Two folded steel channels carry the core and coils of a transformer. Their open side lets them twist under the load, and this part must close it beside each mount.

- The channel is 90 mm high and 75 mm deep, of 6 mm plate, so it is 78 mm high inside. It lies with its back upright.
- Each channel has three mounts, 540 mm apart, on its upper flange, 44 mm from the outer face of its back.
- The core and coils weigh 2350 kg and rest on six mounts, 3.84 kN each.
- One piece goes on each side of every mount, centred 150 mm from it.
- Nothing may stand out past the edges of the flanges.
- The finished base stands indoors, on the floor.
- Quantity: 1200 a year.

A channel twists unless its load passes through its shear centre, which here lies about 30 mm behind the back. The mounts stand about 40 mm on the other side. Each therefore twists the channel with 3.84 kN × 0.07 m = 0.27 kN·m. A plate welded across both flanges makes a closed box of that stretch, which is far stiffer in twist than the open section.

The part is a plain rectangle, 170 × 77 × 6 mm, cut by laser from mild steel. It needs no hole and no bend.

- **Height:** 77 mm enters the 78 mm opening without force, and a fillet weld bridges the 1 mm left over.
- **Thickness:** 6 mm, the same as the channel, so both sides of the weld heat alike.
- **Length:** 170 mm leaves 65 mm open on each side of a mount, and 70 mm between the plates of neighbouring mounts.

It is powder coated with the welded base.

The part in OpenSCAD (millimetres):

```openscad
// Beam batten. Closes the beam's channel on each side of a mount, so that it doesn't twist under the core.

$fn = 96;

PLATE = 6;
BEAM_H = 90;
BATTEN_L = 170;
RIB_PLAY = 1;

length = BATTEN_L;
width = BEAM_H - 2 * PLATE - RIB_PLAY;
thickness = PLATE;

translate([-length / 2, -width / 2, 0])
    cube([length, width, thickness]);
```
